A hand-worked screw holds a drone's folding arm straight. Distances run along its axis, outward from the mouth of a bronze seat in the arm.

- Seat: 7 mm mouth, 4.5 mm deep inward, narrowing 8 degrees a side; it lies 0.1 mm off the screw's axis, away from the hub, to draw the arm in. Its inner end is open to a 6 mm hole, which meets the way for the arm's leads 7.2 mm inward of the mouth.
- Hinge bore: 12 mm, from 0.8 to 12.8.
- Nut: M10 x 1.5, from 12.8 to 19.3, fitted after the screw.
- Sprung 3 mm ball at 2.5, pressing sideways with 15 to 22 N.
- Lever: from 20.3 to 28.3, with a 6.5 mm hexagon and an M4 retaining screw.

Thrust puts 1,930 N across the seat and tries to turn the screw back with 0.065 N m. The arm must come free within five turns, and the screw must stay captive. Wet, outdoor use. 1,800 a year.

The side load should go into the hinge body, not the thread, so a journal of 11.96 mm runs in the 12 mm bore just behind the nose. The nose tapers 8 degrees a side and is 0.1 mm smaller in radius than the seat, so it bears on the hub side and pulls the arm in. A blunt point leads it.

Where nose meets journal the diameter is 7.1 mm: 1,930 x 3.3 / 35 = 182 MPa. Tempered 420 stainless carries that and resists the wet. The screw is turned from bar.

The journal is wider than the nut's thread, so it stops there after 6.75 mm, or 4.5 turns, with the tip 0.8 mm clear of the seat. Eight notches, 0.5 mm deep, catch the ball; I expect about 0.15 N m, still to be tested. The 6.45 mm hexagon is small enough for the nut to pass over it, and its end is tapped M4.

The part in build123d (millimetres):

```python
"""Lock screw. The tip is at z = 0 and z runs outward; when locked, the seat's mouth is at z = 5.95. Sizes named _Y run from the arm's axis, 7.2 inward of that mouth.
The journal takes the side load, is notched for the ball, and stops on the nut when undone."""

import math
from build123d import *

PIN_PLAY = 0.04
LOCK_D = 10
LOCK_RELIEF_D, LOCK_RELIEF_L, LOCK_TAP_L, LOCK_TIP_Y, LOCK_TIP_D, TAPER_ANGLE = 7.8, 2.5, 8.2, 1.25, 1, 8
JOURNAL_D, JOURNAL_Y, JOURNAL_L, JOURNAL_RAMP = 12, 8.25, 5, 1
NOTCHES, NOTCH_D, NOTCH_DEPTH, NOTCH_L = 8, 3.175, 0.5, 3.25
SEAT_Y = 7.2
SEAT_L = 4.5
SEAT_MOUTH = 7
SEAT_OFFSET = 0.1
LEVER_Y = 27.5
LEVER_W = 8
LEVER_HEX = 6.5
TAN_TAPER = math.tan(math.radians(TAPER_ANGLE))
JOURNAL_FROM, JOURNAL_TO, JOURNAL_R = JOURNAL_Y - LOCK_TIP_Y, JOURNAL_Y + JOURNAL_L - LOCK_TIP_Y, (JOURNAL_D - PIN_PLAY) / 2
LOCK_SHOULDER, LOCK_HEX = LEVER_Y - LOCK_TIP_Y, LEVER_HEX - 0.05
LOCK_L = LOCK_SHOULDER + LEVER_W - 0.2
NOTCH_R = JOURNAL_R - NOTCH_DEPTH + NOTCH_D / 2
HANG = (Align.CENTER, Align.CENTER, Align.MAX)


def turned(profile):
    """A solid of revolution about z from points (radius, z)."""
    with BuildPart() as part:
        with BuildSketch(Plane.XZ):
            Polygon(*profile, align=None)
        revolve(axis=Axis.Z)
    return part.part


def seat_radius(y):
    return SEAT_MOUTH / 2 - (SEAT_Y - y) * TAN_TAPER


def lock_nose():
    """Points (radius, z) from the lock screw's tip to its journal: a point that finds the seat, then the taper that bears in it."""
    taper = [(seat_radius(y) - SEAT_OFFSET, y - LOCK_TIP_Y) for y in (SEAT_Y - SEAT_L, JOURNAL_Y)]
    return [(LOCK_TIP_D / 2, 0), *taper, (JOURNAL_R - JOURNAL_RAMP, JOURNAL_FROM), (JOURNAL_R, JOURNAL_FROM + JOURNAL_RAMP)]


r, neck, start = LOCK_D / 2, LOCK_RELIEF_D / 2, JOURNAL_TO + LOCK_RELIEF_L
with BuildPart() as screw:
    add(turned([(0, 0), *lock_nose(), (JOURNAL_R, JOURNAL_TO), (neck, JOURNAL_TO), (neck, start), (r, start), (r, LOCK_SHOULDER), (0, LOCK_SHOULDER)]))
    with BuildSketch(Plane.XY.offset(JOURNAL_FROM)):
        with PolarLocations(NOTCH_R, NOTCHES):
            Circle(NOTCH_D / 2)
    extrude(amount=NOTCH_L, mode=Mode.SUBTRACT)
    with BuildSketch(Plane.XY.offset(LOCK_SHOULDER)):
        RegularPolygon(LOCK_HEX / 2, 6, major_radius=False)
    extrude(amount=LOCK_L - LOCK_SHOULDER)
    with Locations((0, 0, LOCK_L)):
        Cylinder(2, LOCK_TAP_L, align=HANG, mode=Mode.SUBTRACT)

result = screw.part
```
